- What it does: forms the turning body of a return roller under a conveyor belt 120 mm wide.
- Width: it runs between two fixed faces 131 mm apart and floats 0.5 mm each way.
- Height: from the belt's underside down to the frame's lower edge there are 38 mm. The lowest 5 mm belong to a finger guard and its gap.
- Bearings: one 6001 at each end, 28 outside and 8 wide, with inward faces 110 mm apart. Their outer rings turn with this part.
- A standing axle 15 mm thick passes through.
- Load 5 N from the belt at 28 m/min, in wood dust.
- Yearly need: 200.

The roller must cover the belt and hold two bearings in line, in 33 mm of height. I choose 32 mm outside and 128 mm long. That is 4 mm past the belt on each side and leaves 1.5 mm to each fixed face, three times the float.

It is S235, turned, with a seat at each end. The seats are 27.98 mm for a 28 mm ring: the outer rings turn against the load and would creep if loose, so they are pressed in. Each seat is 9 mm deep, which puts the bearing 1 mm inside the end and its inward face against a shoulder.

Between the seats the bore is 25 mm. That gives the shoulder 1.5 mm of height and clears the axle by 5 mm all round. The wall is 3.5 mm in the middle and 2 mm at the seats, ample for 5 N.

Chamfers of 0.5 mm start the bearings and spare the belt. Zinc plating is masked where the bearings sit.

The model, in build123d:

```python
"""Roller tube."""

from functools import cache
from build123d import *

ROLLER_BEARING = (12, 28, 8, 17.1, 0.3)  # 6001
BORE_TIGHT = 0.02
EDGE = 0.5
SMALL_CORNER_R = 0.2
ROLLER_D = 32
ROLLER_BORE = 25
ROLLER_L = 128


def turned(*points):
    """The half section of a turned piece about z, from (radius, z) points; a third number rounds that corner."""
    with BuildSketch(Plane.XZ) as section:
        with BuildLine():
            Polyline(*[corner[:2] for corner in points], close=True)
        make_face()
        for r, z, radius in [corner for corner in points if len(corner) == 3]:
            fillet(section.vertices().sort_by_distance((r, z, 0))[0], radius)
    return section.sketch


def other_end(points):
    return [(r, -z, *radius) for r, z, *radius in points]


def both_ends(*points):
    """A half section that is the same on both sides of z = 0."""
    return turned(*points, *reversed(other_end(points)))


def mouth(d, z):
    """The chamfered upper end of a bore."""
    return [(d / 2 + EDGE, z), (d / 2, z - EDGE)]


def rim(d, z, edge=EDGE):
    """The chamfered upper end of a round."""
    return [(d / 2 - edge, z), (d / 2, z - edge)]


ROLLER_SEAT = ROLLER_L / 2 - ROLLER_BEARING[2] - 1
ROLLER_SEAT_D = ROLLER_BEARING[1] - BORE_TIGHT
ROLLER_INSIDE = [*mouth(ROLLER_SEAT_D, ROLLER_L / 2), (ROLLER_SEAT_D / 2, ROLLER_SEAT, SMALL_CORNER_R), (ROLLER_BORE / 2, ROLLER_SEAT)]
ROLLER_OUTSIDE = rim(ROLLER_D, ROLLER_L / 2)


@cache
def make_roller_tube():
    with BuildPart() as tube:
        revolve(both_ends(*reversed(ROLLER_INSIDE), *ROLLER_OUTSIDE), Axis.Z)
    return tube.part


result = make_roller_tube()
```
